A pallet truck's side panel, about 4 kg of bent sheet, must be screwed to the back of a 19 mm thick rear wall and come off for service. This part joins the two. In the plane of the wall's back face, with x from the truck's middle and z from the floor, the panel's inside stands upright at x 331 up to z 379, then leans in by 22° to x 232 at z 620. The wall ends about 5 mm short of the panel there and can be tapped anywhere but in the lift link's window, x 207 to 263 and z 318 to 474, and below z 270 inward of x 263, where it is cut away. A lift link moves beside the part: its outer face is at x 257.5, and it sweeps from z 348 to 445. At least 25 mm must stay free there for a finger. Each truck takes two, or 600 a year.

A flat strip on edge to the panel does the job: 6.35 mm S235, laser-cut, with its outer edge following the panel's inside 0.1 mm away. It runs from z 195 to 620, long enough to hold both the upright and the leaning part.

Three M8 screws at z 215, 350 and 600 go through 9 mm holes into the wall. They sit 19 mm in from the panel, where the wall has metal round the threads. The strip is 32 mm wide at the screws.

That width would leave only 15 mm beside the raised link, at z 445. Between about z 415 and 540 the strip therefore narrows to 17 mm, which opens the gap to 29 measured level, and to 27 square to the leaning edge.

Panels and chassis vary from weld to weld. The rib is screwed to the wall first, tacked to the panel in place, and stitch-welded afterwards, so the holes always meet.

The part in FreeCAD (millimetres):

```python
"""Housing rib. Tacked inside its housing on the chassis, stitch-welded, and screwed to the back of the rear wall. Its waist leaves a finger's room beside the upper link."""

import FreeCAD as App
import Part
from FreeCAD import Vector
from math import atan2, cos, degrees, radians, sin, tan

T5 = 4.76
T6 = 6.35
T19 = 19.05
CLEAR = {3: 3.4, 4: 4.5, 5: 5.5, 6: 6.6, 8: 9, 10: 11}
NOSE_Y = -270
BASE_RUN = [58, (18, 548), 8, (66, 110)]  # from the nose round the corner: straights and (angle, radius)
FLANK_ANGLE = 6
SHOULDER_Z, BODY_TOP, SHOULDER_RUN = 380, 678, 122
WALL_Y = 77
WALL_BACK = WALL_Y + T19
RIB_W, RIB_WAIST, RIB_SCREW_IN, RIB_SCREW_Z = 32, 17, 19, (215, 350, 600)
Y = Vector(0, 1, 0)


def outline(corners, y):
    """A face square to Y from its corners (x, z) or (x, z, radius)."""
    points, ends = [Vector(c[0], y, c[1]) for c in corners], []
    for k, (corner, p) in enumerate(zip(corners, points)):
        r = corner[2] if len(corner) > 2 else 0
        if r:
            a, b = (points[k - 1] - p).normalize(), (points[(k + 1) % len(points)] - p).normalize()
            half = a.getAngle(b) / 2
            ends.append((p + a * (r / tan(half)), p + (a + b).normalize() * (r / sin(half) - r), p + b * (r / tan(half))))
        else:
            ends.append((p, None, p))
    edges = []
    for (first, mid, last), following in zip(ends, ends[1:] + ends[:1]):
        if mid is not None:
            edges.append(Part.Arc(first, mid, last).toShape())
        if (following[0] - last).Length > 1e-6:
            edges.append(Part.LineSegment(last, following[0]).toShape())
    return Part.Face(Part.Wire(edges))


def course_end(start, heading, run):
    """The end of a run of straights and (angle, radius) bends to the left."""
    way = lambda a: Vector(cos(radians(a)), sin(radians(a)), 0)
    p = Vector(*start)
    for step in run:
        if isinstance(step, tuple):
            angle, r = step
            centre = p + way(heading + 90) * r
            heading += angle
            p = centre + way(heading - 90) * r
        else:
            p = p + way(heading) * step
    return p


CORNER_END = course_end((0, NOSE_Y, 0), 0, BASE_RUN)
flank_x = lambda y: CORNER_END.x + (y - CORNER_END.y) * tan(radians(FLANK_ANGLE))
FLANK_BACK = Vector(sin(radians(FLANK_ANGLE)), cos(radians(FLANK_ANGLE)), 0)
SHOULDER_ANGLE = degrees(atan2(SHOULDER_RUN, BODY_TOP - SHOULDER_Z))
KNEE_Z = SHOULDER_Z - 1  # where flank and shoulder meet inside
inside_x = lambda y, z: flank_x(y) - (T5 + max(0, z - KNEE_Z) * tan(radians(SHOULDER_ANGLE))) / FLANK_BACK.y
HOUSING_SCREWS = [(inside_x(WALL_BACK, z) - RIB_SCREW_IN, z) for z in RIB_SCREW_Z]

low, high = RIB_SCREW_Z[0] - 20, RIB_SCREW_Z[-1] + 20
edge = lambda z, inward, r=0: (inside_x(WALL_BACK, z) - inward, z, r)
rib = outline([edge(low, 0.1), edge(KNEE_Z, 0.1, 27), edge(high, 0.1), edge(high, RIB_W, 5), edge(high - 45, RIB_W, 10), edge(high - 80, RIB_WAIST, 10),
               edge(KNEE_Z + (RIB_W - RIB_WAIST) / tan(radians(SHOULDER_ANGLE)) * FLANK_BACK.y, RIB_WAIST, 27), edge(low, RIB_W, 5)], -T6 / 2).extrude(Y * T6)
for x, z in HOUSING_SCREWS:
    rib = rib.cut(Part.makeCylinder(CLEAR[8] / 2, T6 + 2, Vector(x, -T6 / 2 - 1, z), Y))

result = rib
Part.show(result)
```
